- Job: close the groove beside a turning robot joint, and keep a loose sliding ring pressed on the next link.
- Datum: the groove's fixed shoulder, measured along the joint axis.
- The groove's floor is a 113 mm neck from 0 to 3.3 mm. From there the sliding ring's sleeve, 114.6 mm across, covers the neck. That ring's collar ends the groove at 5.4 mm.
- The surfaces on both sides are 116 mm across.
- This part stays still on the neck, while the next link turns at up to 30 rpm against the sliding ring.
- It must come off and go back by hand over the 116 mm body whenever the joint's screws are reached.
- Dust, splashes and some grease; IP54.
- 9,000 a year.

The ring has to seal, push sideways and still come off by hand, which asks for rubber. NBR bears the grease, and a simple mould gives the stepped section.

It is 6.0 mm wide for a groove of 5.4 mm. The 0.6 mm of squeeze presses the sliding ring against the next link and closes both flanks.

The bore is stepped like the floor beneath it. It measures 112.6 mm for the 113 mm neck and 114.4 mm for the 114.6 mm sleeve, so the ring sits lightly stretched and also holds the sleeve down. Over the neck it is 2.0 mm thick, over the sleeve 1.1 mm.

To pass the 116 mm body, the smaller bore stretches by 3%, which a hand manages. The crown is moulded 0.3 mm proud of the body. Once the ring is stretched onto its seats and squeezed into the groove, it stands about 0.6 mm proud.

The part in build123d (millimetres):

```python
"""Large flat ring, drawn unsqueezed. The groove's fixed shoulder is at z = -61.15, and the brief's distances from it run toward -z."""

import math
from types import SimpleNamespace
from build123d import *

RECESS = 5.5  # a port's recess, which pilots the neighbour's flange
FLANGE_T = 5.5
WASHER_T = 0.5
RING_SQUEEZE, RING_STRETCH = 0.6, 0.4  # the flat rings are this much wider than their grooves, and smaller than their seats
RING_PROUD, SLIDE_COLLAR, SLIDE_RING_PLAY = 0.3, 0.4, 0.2  # a slide ring's collar reaches this far onto the neck, and its sleeve goes on under the flat ring
PRELOAD_GAP = 1  # working height of the wave washers
WHEEL_UP = 3.6
WHEEL_T = 1.5
LINING_T = 0.6
PRESSURE_T = 0.6
SHIM_T = 0.5
PIN_L = 11
PIN_UP = 0.5
SPRING_FITTED = 7
SOLENOID_AXIS = 6.3
LOW_POST = 12
MID_POST = 20
BOARD_T = 1.6
HEAD_DEEP = 13
HEAD_H = 10.5
HEAD_LAP = 3
BLOCK_T = 4
BLOCK_DEEP = 7
DISC_T = 0.6
READER_T = 3.5
MAGNET_T, MAGNET_GAP, MAGNET_SET = 5.5, 0.5, 1.1  # the ring slides this far each way, and is set to its gap by a gauge laid on the standoffs
GROMMET_LIP = 1.2
STEADY_UP = 0.5
STEADY_FLOAT = 0.8


def joint_size(**given):
    """One size of joint, with the heights that follow from its parts."""
    j = SimpleNamespace(**given)
    j.r = j.d / 2
    j.step = j.port + j.seam
    j.flange_face = -j.seam - RECESS
    j.flange_back = j.flange_face + FLANGE_T
    j.mouth = j.flange_back + WASHER_T + 0.7 * j.m + 0.4
    j.slide_end = j.mouth + j.slide_lap
    j.neck_end = j.slide_end + WASHER_T + 0.7 * j.m  # the slide ring goes back until it bares the screw heads
    j.slide_r = (j.neck + SLIDE_RING_PLAY + j.d) / 4
    j.ring_face = j.flange_face + 5
    j.seat = j.ring_face + j.gear_l
    j.hub_floor = j.ring_face - j.bearing_w - PRELOAD_GAP
    j.hub_end = j.hub_floor - j.m
    j.motor_floor = j.seat + j.seal_w + 1
    j.stack_z = j.motor_floor + 1 + j.winding
    j.shield_z = j.stack_z + j.stack + j.winding + 1
    j.deck = j.shield_z + j.bearing_w + 1.5
    j.wheel_z = j.deck + WHEEL_UP
    j.lining_z = j.wheel_z - LINING_T
    j.hub_bore = j.shaft - 0.2  # the rear bearing passes freely over the brake hub's seat
    j.pressure_z = j.wheel_z + WHEEL_T + LINING_T
    j.shim_z = j.pressure_z + PRESSURE_T + PRELOAD_GAP
    j.clip_z = j.shim_z + SHIM_T - 0.1
    j.hub_top = j.clip_z + j.clip_t + 2.5
    j.spring_z = j.deck + PIN_UP - PIN_L - SPRING_FITTED
    j.board_z = j.deck + LOW_POST
    j.board_top = j.board_z + BOARD_T
    j.board_r = j.room / 2 - 0.5
    j.head_z = j.board_top + BLOCK_T
    j.head_r = j.disc_d / 2 - HEAD_LAP + HEAD_DEEP - BLOCK_DEEP / 2
    j.disc_z = j.head_z + (HEAD_H - DISC_T) / 2
    j.tail_r = (j.shaft - 1) / 2
    j.cover_z = j.board_top + MID_POST
    j.magnet_top = j.cover_z - READER_T - MAGNET_GAP
    j.magnet_stop = j.magnet_top - MAGNET_T - MAGNET_SET
    j.steady_z = j.cover_z + STEADY_UP
    j.tube_top = j.steady_z + j.steady_w
    j.roof_z = j.tube_top + STEADY_FLOAT + GROMMET_LIP
    j.tab_x = j.pin_r - SOLENOID_AXIS
    j.flat = min(j.step + j.hub_end - 2, j.board_r - 1)  # clears the hub of the next joint
    return j


LARGE = joint_size(
    name="Large", d=116, port=65.2, seam=70.65, rim=35.2, neck=113, room=110, m=4, bolts=10, pcd=102, keyhole=8.6, twist=10, port_thread=9.2, slide_lap=2.5,
    cap=((57.7, 63.5, -57.3, 34), (57.3, 68.6, -56.6, 53.6), (46, 68.2, -40, 56)),
    post_r=49, posts={45: 20, 205: 8, 315: 20},
    gear_d=110, gear_t=22, gear_l=30.5, gear_pcd=102, gear_bolts=12, gear_screw=30, ring_d=85, ring_pcd=77, ring_bolts=16, spline_d=63.5, cam_t=11,
    bearing="6805", shaft=25, bearing_d=37, bearing_w=7, inner_ring=28.8, shaft_bore=20, cam_bore=28, seal=30, seal_d=37, seal_w=4,
    stator=76, stack=20, winding=4, stator_bore=55, rotor_bore=42, stator_rim=2, hub=43, tube=18, tube_bore=13,
    steady="6702", steady_bore=15, steady_d=21, steady_w=4, steady_ring=16.8, cap_ribs=(14, 125, 235, 346),
    pocket_r=45, pocket_floor=41, pocket_low=-27, shield_r=48, shield_screws=(65, 165, 235, 295), shield_screw=16,
    brake_newtons=125, pin_r=42, arm_root=7.5, arm_fillet=12, wheel_bore=30, shim_d=42, clip_groove=28.6, clip_t=1.5, clip_b=3.5, clip_lug=5, clip_gap=4.2, disc_d=60, magnet_d=30,
    plug_r=46, plugs=dict(J1=64, J2=80, J3=-19, J4=-33, J5=24, J6=159, J7=266, J8=286, J9=96), rated_amps=10.5, motor_wire="AWG18",
    rated=67, peak=150, motor_nm=1.6, grams=dict(flexspline=500, ring=670, cam=110, stator=345, rotor=150, bearing=21, steady=3.4))


def chamfered(points):
    """The corners of an outline; a third number on a corner is its chamfer."""
    out = []
    for before, p, after in zip(points[-1:] + points[:-1], points, points[1:] + points[:1]):
        if len(p) == 2:
            out.append(p)
        else:
            out += [tuple(p[i] + (q[i] - p[i]) * p[2] / math.dist(p[:2], q[:2]) for i in (0, 1)) for q in (before, after)]
    return out


def outline(points, plane=Plane.XZ):
    corners = chamfered(list(points))
    if sum(a[0] * b[1] - a[1] * b[0] for a, b in zip(corners, corners[1:] + corners[:1])) < 0:
        corners.reverse()
    return Face(Wire.make_polygon([plane.from_local_coords(p) for p in corners]))


def turned(section):
    with BuildPart() as piece:
        revolve(outline(section), Axis.Z)
    return piece.part


LARGE.free = SimpleNamespace(winding=35, motor=46, brake=16, head=16, reader=35, tube=137, J1=62, J9=62, J2=62, J3=36, J4=55)  # free lengths of the wires
j = LARGE

seat, sleeve, edge = (j.neck - RING_STRETCH) / 2, j.slide_r - RING_STRETCH / 4, j.r + RING_PROUD
front, ledge, back = j.mouth + SLIDE_COLLAR - RING_SQUEEZE / 2, j.slide_end, j.neck_end + RING_SQUEEZE / 2

result = turned([(sleeve, front), (edge, front), (edge, back), (seat, back), (seat, ledge), (sleeve, ledge)])
```
